Design the shelf that carries a camera and a filter wheel above the dark chamber of a gel imager. It also separates that chamber from the bay above. Load: 0.5 kg, plus 5 N from a finger turning the wheel.

Measure x from the centre line and y backward from the cabinet's front; the top face is at height 401.
- The steel side walls are 304.9 apart at the top face and spread downward, each 23° from upright.
- The front frame fills y 0 to 1.5 and the rear wall y 290 to 291.2. Both have slots 20.2 x 1.5 at x ±100 for this shelf.
- The lens looks down at (0, 137), through a felt ring of 36 bore and 46 outside that is glued on top.
- The wheel turns on an M4 screw at (0, 93), on a flat washer.
- The camera stand needs M4 at (±15, 182), the wheel's detent M3 at (73.4, 85) and (73.4, 101).

Yearly need: 250.

A light load on a 305 mm span between steel walls suits 1.2 mm DC01, laser cut, bent, welded in and powder coated.

Both side edges fold down through 67°, so that the flanges, 14 mm high, lie flat on the leaning walls. They take the spot welds, cover the joint against light and stiffen the shelf.

Tabs 20 mm wide run 1.5 mm forward and 1.2 mm back, flush with the far faces of frame and rear wall. They set the height before welding.

The lens hole is 36 mm, the same as the felt's bore, so no bare edge stands in the view. Three 5.4 mm holes take M4 clinch nuts and two 4.2 mm holes take M3. The nuts go in from below, which keeps the top flat for the washer, the stand and the detent.

CAD program (CadQuery, mm):

```python
"""Deck. Here z = 0 is the shelf's top face, which stands at height 401 in the cabinet."""

from math import cos, radians, sin, tan
import cadquery as cq

sheet = 1.2
plate = 1.5
clinch3 = 4.2
clinch4 = 5.4
tab_w = 20
tabs = (-100, 100)
half = 203
shoulder = 285
lean = 23
bulkhead_y = 290
deck = 401
axis_y = 137
wheel_r = 66
filter_circle = 44
deck_hole = 36
wheel_y = axis_y - filter_circle
detent_holes = (-8, 8)
detent_size = (12, 25, 10)
detent_x = wheel_r + 1.4
camera_w = 54
camera_holes = (-15, 15)
bracket_y = axis_y + camera_w / 2


def edge_x(height, width=half):
    """Half the width at a height."""
    return width - max(height - shoulder, 0) * tan(radians(lean))


top_x, low_x = (edge_x(h) - sheet / cos(radians(lean)) for h in (deck, deck - 14))
inner_top_x = top_x - sheet * tan(radians(90 - lean) / 2)
inner_low_x = low_x - sheet * cos(radians(lean))
inner_low_z = -14 - sheet * sin(radians(lean))

shelf = (
    cq.Workplane("XZ", origin=(0, plate, 0))
    .polyline([
        (low_x, -14),
        (top_x, 0),
        (-top_x, 0),
        (-low_x, -14),
        (-inner_low_x, inner_low_z),
        (-inner_top_x, -sheet),
        (inner_top_x, -sheet),
        (inner_low_x, inner_low_z),
    ])
    .close()
    .extrude(plate - bulkhead_y)
)
shelf = shelf.faces(">Z").edges("|Y").fillet(2 * sheet)
shelf = shelf.faces("|Z").faces("<Z").edges("|Y").fillet(sheet)

shelf = shelf.union(
    cq.Workplane("XY")
    .pushPoints([(x, (bulkhead_y + sheet) / 2) for x in tabs])
    .rect(tab_w, bulkhead_y + sheet)
    .extrude(-sheet)
)

shelf = (
    shelf.copyWorkplane(cq.Workplane("XY"))
    .pushPoints([(0, axis_y)])
    .hole(deck_hole)
    .pushPoints([(0, wheel_y), *[(x, bracket_y + 18) for x in camera_holes]])
    .hole(clinch4)
    .pushPoints([(detent_x + detent_size[0] / 2, wheel_y + y) for y in detent_holes])
    .hole(clinch3)
)

result = shelf
```
